Each of an embroidery machine's fifteen needle bars needs a foot that holds the cloth while the needle pulls out. Heights are from the needle plate, with the bar up. The 7.46 mm bar strokes 48 mm, 1,000 times a minute, and its neighbours stand 13.5 mm away. Its needle clamp, 11 mm across, reaches from 55 to 69, with a 2 mm washer on top that lifts the foot. A fixed rail, 73 to 80 high, surrounds the bar; its front face is 6.8 mm before the axis, and a 2 mm pad lies on it. A spring 10 mm across, round the bar, pushes the foot down with 2 to 6 N from a collar at 147. The foot must stop on the pad, 1.5 mm above the plate. Raised, it must clear clips 14.1 mm high. The needle's blade is 0.8 mm thick. 4,500 are needed a year.

The foot has to be lifted below the rail and stopped above it, so it is one strip folded round the rail: an upper eye, a short front leg, a lower eye, then a long rear leg and the sole. It is 1 mm C45, laser cut, bent and hardened to a spring temper, so that knocks do not set it.

The upper eye is 17.5 mm above the pad. That is the foot's drop, and it takes the sole from 19 to 1.5 mm. Both eyes are 7.8 mm, free on the bar. The front leg runs 0.2 mm before the rail's face all the way down, which keeps the foot from turning.

At 11.5 mm wide it leaves 2 mm to the next foot. The rear leg passes 1.5 mm behind the clamp and narrows to 5 mm toward the sole, to show the work. A 2.6 mm hole gives the needle 0.9 mm all round.

The model, in build123d:

```python
"""Presser foot. One strip, spring-tempered: an eye that lands on the pad on the fixed rail, an eye on the needle clamp, the leg and the sole."""

import math
from build123d import *

LOWER_RAIL_H = (73, 80)
BAR_D = 7.5
FOOT_H = 19
FOOT_DROP = 17.5
FOOT_T = 1
FOOT_W = 11.5
FOOT_Y = 7.5
CLAMP_H = (61, 69)
WASHER_T = 2
FOOT_EYE_H = LOWER_RAIL_H[1] + WASHER_T + FOOT_DROP
X, Y, Z = Vector(1, 0, 0), Vector(0, 1, 0), Vector(0, 0, 1)
CUT = Mode.SUBTRACT


def outline(*points):
    """A closed sketch through corners (u, v), or (u, v, radius) where they are rounded."""
    corners, edges = [], []
    for a, p, b in zip(points[-1:] + points[:-1], points, points[1:] + points[:1]):
        here = Vector(p[:2])
        back, on = (Vector(a[:2]) - here).normalized(), (Vector(b[:2]) - here).normalized()
        half, r = math.radians(back.get_angle(on)) / 2, p[2] if len(p) > 2 else 0
        corners.append((here + back * (r / math.tan(half)), here + (back + on).normalized() * (r / math.sin(half) - r) if r else None, here + on * (r / math.tan(half))))
    for (start, middle, end), following in zip(corners, corners[1:] + corners[:1]):
        if middle is not None:
            edges.append(Edge.make_three_point_arc(start, middle, end))
        if (following[0] - end).length > 1e-6:
            edges.append(Edge.make_line(end, following[0]))
    return Face(Wire(edges))


def disc(d, at=(0, 0)):
    return Face(Wire.make_circle(d / 2, Plane((*at, 0))))


def folded(t, r, *points):
    """The section of a sheet t thick whose middle runs through points, bent to the inside radius r (or a point's own)."""
    sides = [[], []]
    for k, p in enumerate(points):
        ways = [(Vector(b[:2]) - Vector(a[:2])).normalized() for a, b in zip(points[max(k - 1, 0):k + 1], points[max(k - 1, 0) + 1:k + 2])]
        normal = Z.cross(ways[0] + ways[-1]).normalized()
        turn, inside = ways[0].cross(ways[-1]).Z, p[2] if len(p) > 2 else r
        for side, sign in zip(sides, (1, -1)):
            q = Vector(p[:2]) + normal * (sign * t / 2 / normal.dot(Z.cross(ways[0])))
            side.append((q.X, q.Y, 0 if abs(turn) < 1e-9 else inside + t * (turn * sign < 0)))
    return outline(*sides[0], *sides[1][::-1])


def pad(sketch, axis, start, end, mode=Mode.ADD, taper=0):
    """Extrudes sketches drawn in (y, z), (x, z) or (x, y) along that axis; with taper they narrow toward the end."""
    plane = {"x": Plane.YZ.offset(start), "y": Plane.XZ.offset(-start), "z": Plane.XY.offset(start)}[axis]
    way = {"x": X, "y": Y, "z": Z}[axis] * (1 if end > start else -1)
    faces = [plane * face for face in (sketch if isinstance(sketch, list) else [sketch])]
    extrude([face if face.normal_at().dot(way) > 0 else -face for face in faces], amount=abs(end - start), dir=way, taper=taper, mode=mode)


t, w = FOOT_T, FOOT_W / 2
eye, step, sole = FOOT_EYE_H + t / 2, CLAMP_H[1] + WASHER_T + t / 2, FOOT_H + t / 2
with BuildPart() as p:
    pad(folded(t, 1.5 * t, (6, eye), (-FOOT_Y, eye), (-FOOT_Y, step), (FOOT_Y, step), (FOOT_Y, sole), (-3.5, sole)), "x", -w, w)
    pad([outline((s * w, 62), (s * 2.5, 30), (s * 2.5, FOOT_H - 1), (s * 7, FOOT_H - 1), (s * 7, 62)) for s in (-1, 1)], "y", -4, 9, CUT)
    pad([outline((s * 2.5, -1.5), (s * 1, -3.5), (s * 2.5, -3.5)) for s in (-1, 1)], "z", FOOT_H, FOOT_H + t, CUT)
    pad(disc(BAR_D + 0.3), "z", CLAMP_H[1], FOOT_EYE_H + t, CUT)
    pad(disc(2.6), "z", FOOT_H, FOOT_H + t, CUT)

result = p.part
```
